- Nose of a linear actuator: it houses the sliding rod, holds the rod's guide and sets the rotor bearings' end play. Datum: mounting face, forward positive.
- Front cap: M17 x 0.75 thread from -2.4 to 2.0, mouth countersunk to 17.3.
- The tube's rear end presses a washer (23.8 outside, 7.5 bore) at -3.07. End play must be settable to 0.03 mm.
- A lock ring on the same thread sits from 2.0 to 5.3.
- A 10 mm flange on the rod travels inside, from -3.07 to 61.93, where it stops on the guide.
- The guide is plastic, moulded in place ahead of 61.93. It must resist 0.3 N m and 337 N.
- The load's fork comes back to 69.9; the tube must end behind it.
- All of it passes a 22 mm hole.
- Indoors, up to 85 °C at the root. 10,000 a year.

The thread sets the bearings, so thread, end face and bore have to run true. The tube is turned from 6061 bar and anodised black.

- At 0.75 mm pitch, 15° of turn moves the end 0.03 mm. Two spanner slots in the nose, 3.2 mm wide and 1.2 deep, allow that setting.
- A plain 16 mm pilot, 1 mm long, enters the cap first and lines up the fine thread.
- The outside is 18.8 mm. The bore is 14 mm for the flange's travel and narrows to 12 mm at the nose, which leaves a 3.4 mm wall round the guide.
- Four 4.2 mm cross holes, 3.9 mm from the end, let the plastic key itself against torque and thrust.
- The weakest section is the thread relief, 15.8 mm over the 14 mm bore: 337 N over 42 mm² is 8 MPa.
- A 20.6 mm collar lies ahead of the relief. The tube ends at 69.1 mm.

The model, in CadQuery:

```python
"""Guide tube, built forward along Z from its rear end: z = 0 lies 3.07 mm behind the mounting face."""

from math import radians, tan
import cadquery as cq

LEAD_IN, EDGE = 0.3, 0.2
SHEET, STATOR_SHEETS = 0.5, 62
STACK = STATOR_SHEETS * SHEET  # gauged in the die to within half a sheet; thin strip gets a sheet more
CAP = 8.5
SPIGOT = 1
PILOT = 2
CORE_SHEETS = 11
MAGNET_T = 1.5
CORE = CORE_SHEETS * SHEET
PACK = 4 * CORE + 2 * MAGNET_T
BEARING_W = 6
FLANGE_T = 1
SPIGOT_GAP = 0.4
PACK_GAP = 2.5  # the cores are stacked by count: a pack of the thickest strip still clears the front bearing
PACK_FROM = BEARING_W + FLANGE_T
SHAFT = PACK_FROM + PACK + PACK_GAP + BEARING_W
WAVE_T = 0.3
END_PLAY = 0.03  # cold; the brass shaft takes up half of it when the motor is hot
WAVE_GAP = WAVE_T + END_PLAY
THRUST_T = 1.2
TUBE_END, TUBE_D, TUBE_BORE_D, TUBE_EDGE = 69.1, 18.8, 12, 0.5
TUBE_ROOM_D, TUBE_ROOM = 14, 64
TUBE_COLLAR_D, TUBE_COLLAR_FROM, TUBE_COLLAR_TO = 20.6, 6.5, 9
ROOT_D = 17
ROOT_RELIEF_D = 15.8
DOG_D, DOG = 16, 1  # a plain pilot ahead of the thread
RING_T = 3.3
GUIDE_KEY_D = 4.2
GUIDE_KEY_BACK = 3.9
GUIDE_KEYS = 4
SPANNER_W, SPANNER_LENGTH, SPANNER_DEPTH, SPANNER_ANGLE = 3.2, 6.1, 1.2, 45
STACK_REAR = -CAP - STACK
PACK_REAR = STACK_REAR + SPIGOT + SPIGOT_GAP
SHAFT_REAR = PACK_REAR - PACK_FROM
SHAFT_FRONT = SHAFT_REAR + SHAFT
TUBE_ROOT = SHAFT_FRONT + WAVE_GAP + THRUST_T
TUBE = TUBE_END - TUBE_ROOT


def tube_profile():
    """(radius, z) along the outside of the tube, from its threaded root."""
    dog, thread, relief, collar, r = DOG_D / 2, ROOT_D / 2, ROOT_RELIEF_D / 2, TUBE_COLLAR_D / 2, TUBE_D / 2
    thread_end, collar_from, collar_to = PILOT + RING_T - TUBE_ROOT, TUBE_COLLAR_FROM - TUBE_ROOT, TUBE_COLLAR_TO - TUBE_ROOT
    return [(dog - LEAD_IN, 0), (dog, LEAD_IN), (dog, DOG), (thread, DOG + thread - dog), (thread, thread_end), (relief, thread_end),
            (relief, collar_from), (collar - EDGE, collar_from), (collar, collar_from + EDGE), (collar, collar_to - LEAD_IN),
            (collar - LEAD_IN, collar_to), (r, collar_to), (r, TUBE - TUBE_EDGE), (r - TUBE_EDGE, TUBE)]


bore, room = TUBE_BORE_D / 2, TUBE_ROOM_D / 2
tube = (
    cq.Workplane("XZ")
    .polyline([*tube_profile(), (bore + LEAD_IN, TUBE), (bore, TUBE - LEAD_IN), (bore, TUBE_ROOM + (room - bore) / tan(radians(70))),
               (room, TUBE_ROOM), (room, 0)])
    .close()
    .revolve(360, (0, 0, 0), (0, 1, 0))
)

# Two drillings right through the tube make the four cross holes, which the guide's plastic fills
drilling = (
    cq.Workplane("YZ", origin=(0, 0, TUBE - GUIDE_KEY_BACK))
    .circle(GUIDE_KEY_D / 2)
    .extrude(TUBE_COLLAR_D / 2, both=True)
)
for i in range(GUIDE_KEYS // 2):
    tube = tube.cut(drilling.rotate((0, 0, 0), (0, 0, 1), SPANNER_ANGLE + i * 360 / GUIDE_KEYS))

# Two slots for the spanner that sets the end play
for side in (1, -1):
    slot = (
        cq.Workplane("YZ", origin=(side * (TUBE_D / 2 - SPANNER_DEPTH), 0, TUBE))
        .slot2D(2 * SPANNER_LENGTH, SPANNER_W, 90)
        .extrude(side * 2 * SPANNER_DEPTH)
    )
    tube = tube.cut(slot)

result = tube
```
